- Job: bar an upright slot in a pump's front plate, so that no pen or pipette tip over 4 mm thick gets in, while an arm travels along the slot.
- Slot: 10.4 wide, 73 high. Datum: the slot's centre and the plate's front face (mm).
- Seat: a groove 4.1 wide and 89 long, cut from behind, with its floor 2 behind the front face.
- Fixing points: countersunk M1.6 x 5 screws from the front, 39 above and below the centre.
- The arm has a 5 mm hole, centred 2.5 behind the front face, and must never rub.
- Load: a push of 20 N at mid-height.
- Splashes of water, ethanol and dilute bleach, wiped off. In plain view.
- 1,000 a year.

A 4 mm round bar leaves 3.2 mm on each side of the slot and 0.5 mm all round in the arm's hole. Pushed with 20 N between screws 78 mm apart, it bends by 20 x 78³ / (48 x 193,000 x 12.6) = 0.08 mm, so it stays off the arm.

I saw it from 4 mm stainless 316 bar, 85 mm long, so both ends lie in the groove. It is polished and not plated. Hard chrome guards against wear, and nothing rubs here. Bleach attacks chrome, gets through its fine cracks and pits a free-cutting steel such as 303 beneath, and no cloth reaches what runs into the groove. 316 resists pitting far better and is just as stiff. Bleach that dries in the groove can in time mark even 316, but there the plate hides it. 316 is harder to tap than 303, but each rod has only two short holes, open at both ends.

The axis must lie 2.5 mm behind the front face but the groove's floor is at 2. So each end gets a milled flat, 6.5 mm long and 0.5 mm in front of the axis. The flats sit on the floor and stop the rod turning. They leave 2.5 mm of metal, tapped M1.6 right through, which is seven turns of thread.

CAD program (build123d, mm):

```python
"""Slot rod of stainless 316 bar, polished and not plated, upright along z. The origin is the middle of its axis, level with the slot's centre and 2.5 behind the plate's front face; -y is the front.
SLOT_Z and ROD_SCREW_Z are heights above the bench."""

from build123d import *

UP = (0, 0, 1)
BACK = (0, 1, 0)
UNDER = (Align.CENTER, Align.CENTER, Align.MAX)
SLOT_Z = (52.5, 125.5)
ROD_D = 4
ROD_Y = 2.5
ROD_SEAT_Y = 2
ROD_END = 6
ROD_SCREW_Z = (SLOT_Z[0] - 2.5, SLOT_Z[1] + 2.5)


def at(x, y, z, out=UP):
    """A place on a face whose normal is out."""
    return Plane((x, y, z), z_dir=out).location


def hole(d, depth, *places):
    with Locations(*places):
        Cylinder(d / 2, depth, align=UNDER, mode=Mode.SUBTRACT)


SLOT_MID, SLOT_L = sum(SLOT_Z) / 2, SLOT_Z[1] - SLOT_Z[0]

with BuildPart() as rod:
    Cylinder(ROD_D / 2, SLOT_L + 2 * ROD_END)
    with Locations(*[(0, ROD_SEAT_Y - ROD_Y, side * (SLOT_L + ROD_END - 0.5) / 2) for side in (-1, 1)]):
        Box(ROD_D, ROD_D, ROD_END + 0.5, align=(Align.CENTER, Align.MAX, Align.CENTER), mode=Mode.SUBTRACT)
    hole(1.6, ROD_D, *[at(0, ROD_D / 2, z - SLOT_MID, BACK) for z in ROD_SCREW_Z])

result = rod.part
```
